In a robot joint's brake, a slipping disc is squeezed between two friction linings on the motor shaft. The lower lining needs a seat that turns with the shaft. The datum is the top of the fixed bulkhead, heights positive upward.

- Shaft: 25.01 mm across, hollow, with a 19.5 mm bore.
- Below: a ball bearing whose inner ring ends at −2 mm and is 28.8 mm across there. Its outer ring stands still.
- The bulkhead's hole is 32 mm across.
- Lining: 34 mm outside, 25.3 mm inside, 1 mm thick, bonded on. Its top must lie at +3 mm.
- Axial load 432 N; torque through this lining up to 2.9 N m.
- Dry, indoors; 4,500 a year.

With only 4 mm between the bearing and the lining there is no height for a key or screw, so the hub is pressed on. Its bore is 24.97 mm, 0.04 mm under the shaft. At an estimated 30 MPa of contact pressure and friction of 0.12, 3.7 mm of length holds about 13 N m, over four times the need.

The lower part is a nose 28.4 mm across. It passes the bulkhead's hole with 1.8 mm to spare and rests on the bearing's inner ring alone, so the 432 N goes straight into that ring. Above it a flange 34 mm wide and 1.5 mm thick backs the whole lining. It starts 0.5 mm over the bulkhead, clear of the fixed metal, and ends at +2 mm.

It is a small ring with no hard wear, so free-cutting steel turned from bar serves.

The part in CadQuery (millimetres):

```python
"""Brake hub 25."""

import cadquery as cq

BEARINGS = {6805: (25, 37, 7)}
PRESS_FIT = 0.04
BULKHEAD = 9
STAR_Z = 3
LINING_T = 1

shaft_d, bearing_d, bearing_w = BEARINGS[6805]
lining_d = 34
chamfer = 0.3


def brake_hub_outline():
    """z = 0 is the top of the bulkhead."""
    bore, nose, flange = (shaft_d - PRESS_FIT) / 2 + 0.005, shaft_d / 2 + 1.7, lining_d / 2
    low, seat = bearing_w - BULKHEAD, STAR_Z - LINING_T
    return [
        (bore, low + chamfer),
        (bore + chamfer, low),
        (nose, low),
        (nose, 0.5),
        (flange, 0.5),
        (flange, seat),
        (bore, seat),
    ]


def make_brake_hub():
    return cq.Workplane("XZ").polyline(brake_hub_outline()).close().revolve(360, (0, 0, 0), (0, 1, 0))


result = make_brake_hub()
```
